A robot's wheel has to be joined to its driven axle by a hub, four to a robot and 400 a year. The axle ends in a 20 mm nose with a 6 x 6 x 22 round-ended key sunk 3.5 mm, and from the nose's shoulder the wheel's steel disc begins at 27 mm; the disc has four holes for M5 screws at 15 mm radius and bolt heads that leave 37 mm radius free. The hub passes 80 N m at peak in both directions, 510 N of weight and a 408 N side force at the tyre's 165 mm radius, outdoors in wet and road salt.

The key decides the material. At 80 N m it pushes with 80 / 0.010 = 8 kN on a flank 16 mm long and 2.5 mm high, which is 200 MPa. In 6061 aluminium that would be over 70 % of yield at every reversal, so the hub is C45 steel, zinc plated against the wet.

It is turned in one piece, 27 mm long, so that it fills the space between the axle's shoulder and the disc. A body of 44 mm diameter carries the bore and keyway. A flange of 64 mm, 8 mm thick, backs the disc against the side force and stays 5 mm inside the bolt heads.

The M5 threads are 11 mm deep and so run on from the flange into the body, where 4.5 mm of steel remains outside them and 2.5 mm toward the bore. The keyway is broached right through.

CAD program (CadQuery, mm):

```python
"""Wheel hub."""

import math
import cadquery as cq


def polar(r, angle):
    return r * math.cos(math.radians(angle)), r * math.sin(math.radians(angle))


def ring(r, angles, z=0):
    return [(*polar(r, a), z) for a in angles]


PITCH = {2.5: 0.45, 3: 0.5, 4: 0.7, 5: 0.8, 6: 1, 8: 1.25}
CORE = {2.5: 2.05, 3: 2.5, 4: 3.3, 5: 4.2, 6: 5, 8: 6.8}
DRILL_POINT = 140
KEYWAY = {5: (3, 2.3), 6: (3.5, 2.8)}  # DIN 6885: depth in the shaft and in the hub
HUB_L = 27
HUB_SCREWS = ring(15, range(45, 360, 90), HUB_L)
NOSE_D = 20
HUB_THREAD = 11
HUB_PROFILE = [(NOSE_D / 2 + 0.5, 0), (21, 0), (22, 1), (22, HUB_L - 8), (31.5, HUB_L - 8), (32, HUB_L - 7.5), (32, HUB_L - 0.5), (31.5, HUB_L),
               (NOSE_D / 2, HUB_L), (NOSE_D / 2, 0.5)]


def turned(profile):
    """(radius, z) points revolved about z."""
    return cq.Workplane("XZ").polyline(profile).close().revolve(360, (0, 0), (0, 1))


def drill_point(d):
    return d / 2 / math.tan(math.radians(DRILL_POINT / 2))


def blind_thread(m, depth):
    """Tapped to depth, drilled three pitches deeper."""
    r, floor = CORE[m] / 2, -depth - 3 * PITCH[m]
    return turned([(0, 0), (m / 2, 0), (m / 2, -depth), (r, -depth), (r, floor), (0, floor - drill_point(CORE[m]))])


def keyway(w, bore, length):
    return cq.Workplane("XY").box(bore / 2 + KEYWAY[w][1], w, length, centered=(False, True, False))


part = turned(HUB_PROFILE).cut(keyway(6, NOSE_D, HUB_L))

thread = blind_thread(5, HUB_THREAD)
for point in HUB_SCREWS:
    part = part.cut(thread.translate(point))

result = part
```
